- Where two cable chains of a robot meet on a shelf, the cables turn a corner in the open. This part covers them.
- Datum: left end of the shelf, on its midline and top face. The shelf is 75 deep.
- A wide chain arrives from the front, between x = 7 and 103.
- A narrow chain, 71 wide, leaves to the right; its end piece begins at x = 168.
- Two cables drop through a hole in the shelf at x = 26.
- Two threaded posts, M4 and 50 high, 7 across flats, stand at x = 114, 29 in front of and behind the midline.
- It rides on the moving beam at up to 1 m/s, in workshop dust.
- A fitter must be able to lift it off with every cable in place.

Cables come in at the front and go out at the right, so the cover needs walls only at the left, at the back and along part of the front. That is one sheet with three flanges: DC01 steel, 1.5 mm, laser-cut, bent and painted.

It measures 170 x 75 mm on top. The front flange begins at x = 106, which leaves 3 mm beside the wide chain. The right end is open. The inside is 72 mm wide, so the narrow chain's end piece slips 2 mm under the cover with 0.5 mm on each side.

The flanges drop 51 mm and end 0.5 mm above the shelf. The cover therefore seats on its two posts and doesn't rock on an edge. The corners are notched by 4 mm, so that each flange bends freely and no welding is needed.

Two screws release it straight upward.

The model, in CadQuery:

```python
"""Junction box. x and y start at the brief's datum; z = 0 is the outside of the cover's top, 51.5 above the shelf."""

import math
import cadquery as cq


def pair(half, middle=0):
    return [middle - half, middle + half]


CLEAR_4 = 4.5  # ISO 273 medium
SHELF_LEFT, SHELF_WIDTH = -838, 75
BOX_LONG, BOX_INSIDE, BOX_SHEET, BOX_NOTCH, BOX_GAP = 170, 50, 1.5, 4, 0.5
BOX_POSTS_X, BOX_POSTS_Y = -724, pair(29)
X_CHAIN_END, X_CHAIN_WIDTH = -783, 96


def angle_section(plane, corner, a, b, thick, radius):
    """A bent strip with its outer corner at the given point and legs a and b, either of which may be negative."""
    tx, ty = math.copysign(thick, a), math.copysign(thick, b)
    bend_x, bend_y = math.copysign(radius + thick, a), math.copysign(radius + thick, b)
    return (
        cq.Workplane(plane, origin=corner)
        .moveTo(a, 0)
        .lineTo(bend_x, 0)
        .tangentArcPoint((0, bend_y), relative=False)
        .lineTo(0, b)
        .lineTo(tx, b)
        .lineTo(tx, bend_y)
        .tangentArcPoint((bend_x, ty), relative=False)
        .lineTo(a, ty)
        .close()
    )


BOX_MOUTH = X_CHAIN_END + X_CHAIN_WIDTH / 2 + 3 - SHELF_LEFT  # the front is open this far for the wide chain
BOX_DROP = BOX_INSIDE + BOX_SHEET - BOX_GAP

half, t = SHELF_WIDTH / 2, BOX_SHEET
top_long, top_wide = BOX_LONG - BOX_NOTCH, 2 * (half - BOX_NOTCH)

top = cq.Workplane("XY", origin=(BOX_NOTCH, 0, -t)).box(top_long, top_wide, t, centered=(False, True, False))
back = angle_section("YZ", (BOX_NOTCH, half, 0), -BOX_NOTCH, -BOX_DROP, t, t).extrude(top_long)
front = angle_section("YZ", (BOX_MOUTH, -half, 0), BOX_NOTCH, -BOX_DROP, t, t).extrude(BOX_LONG - BOX_MOUTH)
end = angle_section("XZ", (0, half - BOX_NOTCH, 0), BOX_NOTCH, -BOX_DROP, t, t).extrude(top_wide)

box = (
    top.union(back)
    .union(front)
    .union(end)
    .faces(">Z")
    .workplane(origin=(0, 0, 0))
    .pushPoints([(BOX_POSTS_X - SHELF_LEFT, y) for y in BOX_POSTS_Y])
    .hole(CLEAR_4, t)
)

result = box
```
